- Job: the fixed table of a hand sheet metal brake. Sheet is clamped on it and folded up at its front edge.
- Datum: the hinge line, which must lie on the table's top front edge, and the middle of its length.
- Uprights: inner faces 385 mm either side of the middle, reaching 73 mm behind the hinge line. They carry the table.
- Bench top: 57 mm below the hinge line.
- Pivot pins: 11.95 mm diameter on the hinge line, inner ends 384 mm from the middle with a 0.8 mm chamfer; they float 0.7 mm inward.
- Sheet: 762 mm wide, supported along its whole edge, and not to be marked with paint.
- C-clamps reach in from behind and need 35 mm below the table.
- The lowered leaf stops against the table's front, in a band 38.5 to 49.5 mm below the hinge line.
- Load: 2.2 kN along the edge, upward at first and rearward at a right angle; 1.4 kN at each end of the stop band.
- 3,000 a year.

The table must be stiff both upward and rearward, yet open behind for clamps. An angle with its second leg down at the front does both. I saw it 770 mm long from 70 x 45 x 6 S235 angle and weld it between the uprights from below.

Both outer faces are milled, leaving 69.5 x 44.5 x 5.5 mm and a straight, square edge. They stay bare and oiled. At a right angle the push is rearward and the bed bows 0.3 mm. Early in the fold it is upward, the weaker way: about 1 mm if the ends were free to turn.

The front leg reaches 44.5 mm down, so it covers 6 mm of the stop band. Clamps have 51.5 mm under the table.

The pins would run into the ends of the edge, so each end has a hollow of 8 mm radius. It starts 381 mm from the middle, which leaves the full 762 mm of edge, and clears a pin at full float by about 0.3 mm.

The part in CadQuery (millimetres):

```python
"""Bed, drawn upside down: the table's top is at z = 0, +z points down and +y to the rear."""

import cadquery as cq

WORK_WIDTH = 762
HALF_SPAN = 385             # middle to the inner face of each stand
FACE_W, ANGLE_T = 69.5, 5.5     # root and toes without their rolled radii
BED_RIB = 44.5
RELIEF_R = 8                # hollow for pin and reamer at each end of the bed's heel


def make_angle(half_length, rib):
    """Heel on the x axis, working face along +y, rib along +z."""
    return (
        cq.Workplane("YZ")
        .polyline([
            (0, 0),
            (FACE_W, 0),
            (FACE_W, ANGLE_T),
            (ANGLE_T, ANGLE_T),
            (ANGLE_T, rib),
            (0, rib),
        ])
        .close()
        .extrude(half_length, both=True)
    )


bed = make_angle(HALF_SPAN, BED_RIB)
relief = cq.Workplane("XY").sphere(RELIEF_R).rotate((0, 0, 0), (0, 0, 1), -90)
for x in (-(WORK_WIDTH / 2 + RELIEF_R), WORK_WIDTH / 2 + RELIEF_R):
    bed = bed.cut(relief.translate((x, 0, 0)))

result = bed
```
